The lower rear of a small desk device needs a second circuit board for its USB-C socket, reset switch and two microphones. You design the bare board's outline and holes. Datum: middle of the case, x across, z up, in mm.

- Case interior there: 45 x 40, radius about 9.5.
- Two round pillars, 5.2 across, at (±17.5, -16.6), joined to the walls.
- A speaker chamber above ends at z -8.35.
- Four bosses for 1.4 screws: (-6.8, -16.4), (6.8, -11.1) and (±14.2, -11.1).
- USB-C socket, standing upright at (0, -13.8); a plug pushes it off the bosses with 20 N.
- Microphones on the front face at (±18.8, -11.2) listen back through the board. A sealing nose, 2.8 across, presses there with 2 N.
- Yearly number: 10,000.

The 20 N on the socket is the load to check. The two nearest screws lie 14.6 mm apart with the socket midway. A strip 9.5 mm high and 1.2 mm thick then sees (20 x 14.6 / 4) / (9.5 x 1.2² / 6) = 32 MPa before the socket's pin holes are taken off. FR4 stands several hundred.

The board is a slice of the case's own outline, from z -18.5 up to -9. That clears the speaker chamber by 0.65 mm and the walls by more than a millimetre. Two round notches fit the pillars with about 0.15 mm of play, so the pillars locate the board and bring the socket to its opening.

Each microphone hears through a 0.5 mm hole, about 2 mm from the board's end, which leaves a flat ring for the sealing nose. The outer screws are 4.6 mm from those holes and hold the board against the noses' push.

CAD program (build123d, mm):

```python
"""Port board. A slice of the body's outline, notched for the lower pillars; its origin is the middle of the case, on the board's rear face, with x across, y up (the brief's z) and z toward the front"""

from build123d import *

WIDTH, HEIGHT, CORNER = 50, 45, 12
CLEAR_D = 1.6
CASE_SCREWS = [(x, z) for x in (-17.5, 17.5) for z in (-16.6, 16.6)]
PILLAR_D = 5.3
PORT_T = 1.2
PORT_INSET = 4
PORT_TOP = -9
PORT_EDGE = 1
PORT_PLAY = 0.1
PORT_SCREWS = [(-6.8, -16.4), (6.8, -11.1), (-14.2, -11.1), (14.2, -11.1)]
MICS, MIC_HOLE = [(x, -11.2) for x in (-18.8, 18.8)], 0.5


def outline(inset=0):
    """Width, height and corner radius of the body's outline, set in all round."""
    return WIDTH - 2 * inset, HEIGHT - 2 * inset, CORNER - inset


with BuildPart() as board:
    with BuildSketch() as plan:
        RectangleRounded(*outline(PORT_INSET))
        with Locations((0, PORT_TOP)):
            Rectangle(WIDTH, HEIGHT, align=(Align.CENTER, Align.MIN), mode=Mode.SUBTRACT)
        fillet(plan.vertices().group_by(Axis.Y)[-1], PORT_EDGE)
        with Locations(*CASE_SCREWS):
            Circle(PILLAR_D / 2 + PORT_PLAY, mode=Mode.SUBTRACT)
        with Locations(*PORT_SCREWS):
            Circle(CLEAR_D / 2, mode=Mode.SUBTRACT)
        with Locations(*MICS):
            Circle(MIC_HOLE / 2, mode=Mode.SUBTRACT)
    extrude(amount=PORT_T)

result = board.part
```
